This plate closes the top of a toy robot's head, and children lean on it. Positions are from its middle, seen from the front.

- Side walls, 3 mm thick, stand under both ends with outer faces 64 mm apart. Each has two fingers, 5 mm wide and 3 mm high, 5 mm ahead of and behind the middle.
- Face and back are 32 mm apart. The back, 3 mm thick, has slots for two tabs 5 mm wide, 10 mm to each side.
- Two upright ornaments have tabs 4.5 mm wide and 3 mm thick, 25.1 mm to each side on the centre line.
- Two 5 mm LEDs come up from below, 19 and 10.5 mm to the left and 4.5 mm ahead. Their 5.8 mm flanges must enter the plate.
- An antenna wire, 0.8 mm thick, passes 16 mm to the right and 4.5 mm ahead, and needs side support.
- Load: 50 N down at the middle.
- 5,000 a year, no glue.

The load decides the thickness. Between wall centres 61 mm apart, 50 N gives 50 x 61 / 4 = 763 N mm. A 32 mm wide plate of 3 mm has a section modulus of 48 mm³, so the stress is 16 MPa, without counting help from the back. That is to be tested on the plywood as bought. The sheet's outer grain must run from wall to wall. Turned the other way, the outer plies of a three-ply sheet split, and the 1 mm middle ply, with a section modulus of 5.3 mm³, would be left with 143 MPa, which breaks it.

Laser cutting suits the many small openings. Open notches at both ends take the walls' fingers and finish flush with them. Two tabs, 3 mm long, enter the back, while the front edge is plain so that the face can come off alone.

The ornaments' slots are 2.92 mm wide, with nibs that grip the tabs. The LED holes are 6.2 mm and pass the flanges. They leave 2.3 mm of wood between them, away from the most stressed section at the middle. The antenna's hole is 1 mm, close enough to steady the wire.

The model, in FreeCAD:

```python
"""Head roof."""

import math

import FreeCAD as App
import Part
from FreeCAD import Vector

T = 3  # slots and stacks follow the sheet, as measured for each batch
PRESS = 0.08  # a slot is this much narrower than the sheet
LEAD_IN = 0.3
NIB_R, NIB_H, NIB_BITE = 0.8, 0.3, 0.2  # a crush nib at each end of a slot holds the tab, however the cut scatters
FINGER = 5
CHEST_H = 64
CHEST_Z = 54
DEPTH = 32  # between the front and back plates, in body and head alike
RIM = 3  # the front and back plates of the robot's body reach this far past its floor, roof and sides
INNER_H = CHEST_H - 2 * RIM - 2 * T
ROOF_UNDER = CHEST_Z + INNER_H / 2
ROOF_TOP = ROOF_UNDER + T
CHEST_TAB, ROOF_TAB_X = 5, 10
HEAD_Z = ROOF_TOP + 3 * T
HEAD_X, HEAD_H = 32, 54
HEAD_TOP = HEAD_Z + HEAD_H
LAMP_X = 34
LAMP_Z = 163.5
STALK_W = 5.5
STALK_LEAN = 25
STALK_H = LAMP_Z - HEAD_TOP
STALK_IN = STALK_H * math.tan(math.radians(STALK_LEAN))
STALK_HALF = STALK_W / 2 / math.cos(math.radians(STALK_LEAN))
LAMP_TAB = 4.5  # flush with the inner edge of the ornament's leaning stem
LAMP_TAB_IN = STALK_IN + STALK_HALF - LAMP_TAB / 2
RISER_Y = -4.5
LED_XS = (-19, -10.5)
LED_HOLE = 6.2
ANTENNA_X = 16
ANTENNA_HOLE = 1

Z_AXIS = Vector(0, 0, 1)


def tongue(length, width):
    """A tab along x, with a lead-in at each corner."""
    x, y = length / 2, width / 2
    points = [
        Vector(-x + LEAD_IN, -y, 0),
        Vector(x - LEAD_IN, -y, 0),
        Vector(x, -y + LEAD_IN, 0),
        Vector(x, y - LEAD_IN, 0),
        Vector(x - LEAD_IN, y, 0),
        Vector(-x + LEAD_IN, y, 0),
        Vector(-x, y - LEAD_IN, 0),
        Vector(-x, -y + LEAD_IN, 0),
    ]
    return Part.Face(Part.makePolygon(points + points[:1])).extrude(Vector(0, 0, T))


def slot(width, open_side=0):
    """The slot for a tab of that width, along x, with a nib at each end. At an edge it opens toward +y (1) or -y (-1)."""
    x = width / 2 + NIB_H
    low = -(T - PRESS) / 2 + min(0, open_side * T / 2)
    high = (T - PRESS) / 2 + max(0, open_side * T / 2)
    tip = width / 2 - NIB_BITE
    nib = math.sqrt(NIB_R**2 - (NIB_R - NIB_BITE - NIB_H) ** 2)  # half the nib's width at its root
    right = Part.Arc(Vector(x, -nib, 0), Vector(tip, 0, 0), Vector(x, nib, 0)).toShape()
    left = Part.Arc(Vector(-x, nib, 0), Vector(-tip, 0, 0), Vector(-x, -nib, 0)).toShape()
    bottom = Part.makePolygon([Vector(-x, -nib, 0), Vector(-x, low, 0), Vector(x, low, 0), Vector(x, -nib, 0)])
    top = Part.makePolygon([Vector(x, nib, 0), Vector(x, high, 0), Vector(-x, high, 0), Vector(-x, nib, 0)])
    outline = Part.Wire(bottom.Edges + [right] + top.Edges + [left])
    return Part.Face(outline).extrude(Vector(0, 0, T))


def deck(width):
    """A floor or roof, notched at both ends for the fingers of the walls."""
    plate = Part.makeBox(width, DEPTH, T, Vector(-width / 2, -DEPTH / 2, 0))
    notches = []
    for side in (-1, 1):
        notch = slot(FINGER, -side).rotated(Vector(0, 0, 0), Z_AXIS, 90)
        for y in (-FINGER, FINGER):
            notches.append(notch.translated(Vector(side * (width - T) / 2, y, 0)))
    return plate.cut(notches)


# tabs into the back
tab = tongue(2 * T, CHEST_TAB).rotated(Vector(0, 0, 0), Z_AXIS, 90)
tabs = [tab.translated(Vector(x, DEPTH / 2, 0)) for x in (-ROOF_TAB_X, ROOF_TAB_X)]
part = deck(2 * HEAD_X).multiFuse(tabs).removeSplitter()

holes = [slot(LAMP_TAB).translated(Vector(side * (LAMP_X - LAMP_TAB_IN), 0, 0)) for side in (-1, 1)]
holes += [Part.makeCylinder(LED_HOLE / 2, T, Vector(x, RISER_Y, 0)) for x in LED_XS]
holes.append(Part.makeCylinder(ANTENNA_HOLE / 2, T, Vector(ANTENNA_X, RISER_Y, 0)))  # guides the antenna's leg

result = part.cut(holes)
Part.show(result)
```
